- Keeps two linear ball bushings apart in one bore while they are bonded in.
- The bore is 21.03 mm across and 75 long, open at both ends.
- The bushings are 21 outside and 30 long, and must end flush with the ends of the bore.
- A 12 mm post slides through all three and must never touch this part.
- It carries no load in service, only the push of fitting the second bushing.
- Dry, indoors, out of sight.
- 800 a year.

Only the length has to be right: 75 less two bushings of 30 leaves 15 mm. With that, the first bushing is set flush, the spacer dropped in, and the second pushed home without measuring.

The diameters are free between post and bore, so I look for a tube that needs no turning. A 20 mm aluminium tube with a 2 mm wall has half a millimetre of play all round in the bore, so it drops in by hand. Its 16 mm inside stays about 1.5 mm clear of the post, even when the spacer lies against one side.

It is sawn to length and tumbled, because a burr would hold the bushings apart or shed chips into the balls. It needs no coating in a dry, closed bore.

The part in FreeCAD (millimetres):

```python
"""Bushing spacer."""

import FreeCAD as App
import Part
from FreeCAD import Vector

BUSHING = (21, 30)
GUIDE_HOUSING_H = 75


def pipe(d, wall, length):
    outer = Part.makeCylinder(d / 2, length)
    bore = Part.makeCylinder(d / 2 - wall, length)
    return outer.cut(bore)


BUSHING_SPACER = (20, 2, GUIDE_HOUSING_H - 2 * BUSHING[1])

result = pipe(*BUSHING_SPACER)
Part.show(result)
```
